- Links the piston of a hanging air cylinder to a coupling below it.
- Datum: the coupling's cross pin, z upward.
- Coupling: M10 x 1.25 thread, 15.5 mm deep, its mouth at z = 32, with an 8.4 mm lock nut on top.
- Piston: seat at z = 281, 18 mm thick, bore 8.1 mm. An O-ring in its top 2.1 mm seals on the rod. A 1.6 mm washer and a 9.2 mm M8 locking nut go above it.
- Cylinder's end cap: bush and lip seal for a 12 mm rod. At the top of the stroke the seal comes down to z = 51.5.
- Load: 415 N pull, 482 N push, and up to 2.2 kN in an end stop. The coupling floats, so there is little side load.
- Stroke 190 mm at 0.65 m/s, in dry air.
- Needed: 60 a year.

The seal and bush fix the running surface at 12 mm, so the rod starts as ground C45 bar and is hard-chromed between its ends. Both ends are turned.

The lower end is an M10 x 1.25 stud, 22 mm long with its relief, which takes the coupling and the lock nut. Above it is a neck of 10.6 mm, 5 mm long, with two flats 9 mm apart for a spanner. At assembly the seal's lip, about 11.3 mm across when free, passes the neck without touching it, and a 1.5 mm taper above the neck then leads it on all round. Flats 10 mm apart in the full 12 mm would cut through the taper and end in square ledges 1 mm high. These would stand 0.35 mm proud of the free lip, and could cut it. The taper ends at z = 47.5, so at the top of the stroke it stays 4 mm below the seal, and 0.7 mm when an end stop gives by its full 3.3 mm.

The upper end steps down to an 8 mm spigot, 30 mm long. Piston, washer and nut take 28.8 mm of it. Only its last 11 mm are threaded M8, so that the piston's O-ring bears on a plain surface. The step is the shoulder that the piston is clamped against. An end stop puts at most 2,200/36.6 = 60 MPa on the M8 thread, besides its preload.

The model, in build123d:

```python
"""Piston rod. The lower end of the stud for the coupling is at z = 0, 19 mm above the cross pin; the shoulder at the far end carries the piston."""

from build123d import *

COLUMN_L = 1100
COLUMN_Z = 20
DECK_Z = COLUMN_Z + COLUMN_L
DOWN = 25
ROD_D = 12
BARREL_L = 250
HEAD_T = 4
BARREL_Z = DECK_Z - HEAD_T - BARREL_L
PLUG_L = 12
RELIEF_W = 2.5
ROD_LEAD = (0.7, 1.5)  # rise and length of the taper that leads the seal's lip on
END_GAP = 4
SPIGOT_D = 8
SPIGOT_L = 30
PISTON_Z = BARREL_Z + PLUG_L + END_GAP + DOWN
ROD_THREAD = 10
ROD_THREAD_L = 22
ROD_Z = 645
ROD_AF, ROD_FLAT_L = 9, 5  # spanner flats, which stay below the seal at work
ROD_L = PISTON_Z - ROD_Z
ON = (Align.CENTER, Align.CENTER, Align.MIN)


def face(corners):
    return Face(Wire.make_polygon(list(dict.fromkeys(corners))))


def turned(corners):
    """A half section of (radius, z) corners, ready to revolve about Z."""
    return Plane.XZ * face(corners)


def flats(across, z, length):
    """Cuts two spanner flats, square to y, on the round part that is being built."""
    with Locations(*[(0, side * across, z) for side in (-1, 1)]):
        Box(2 * across, across, length, align=ON, mode=Mode.SUBTRACT)


ROD_RELIEF_D = 8.2

stud = [(ROD_THREAD / 2 - 1, 0), (ROD_THREAD / 2, 1), (ROD_THREAD / 2, ROD_THREAD_L - RELIEF_W), (ROD_RELIEF_D / 2, ROD_THREAD_L - RELIEF_W), (ROD_RELIEF_D / 2, ROD_THREAD_L)]
neck, neck_top = ROD_D / 2 - ROD_LEAD[0], ROD_THREAD_L + ROD_FLAT_L  # the flats' neck, which the seal's free lip clears
body = [(neck, ROD_THREAD_L), (neck, neck_top), (ROD_D / 2, neck_top + ROD_LEAD[1]), (ROD_D / 2, ROD_L)]
spigot = SPIGOT_D / 2
with BuildPart() as rod:
    revolve(turned([(0, 0), *stud, *body, (spigot, ROD_L), (spigot, ROD_L + SPIGOT_L - 0.8), (spigot - 0.8, ROD_L + SPIGOT_L), (0, ROD_L + SPIGOT_L)]), Axis.Z)
    flats(ROD_AF, ROD_THREAD_L, ROD_FLAT_L)

result = rod.part
```
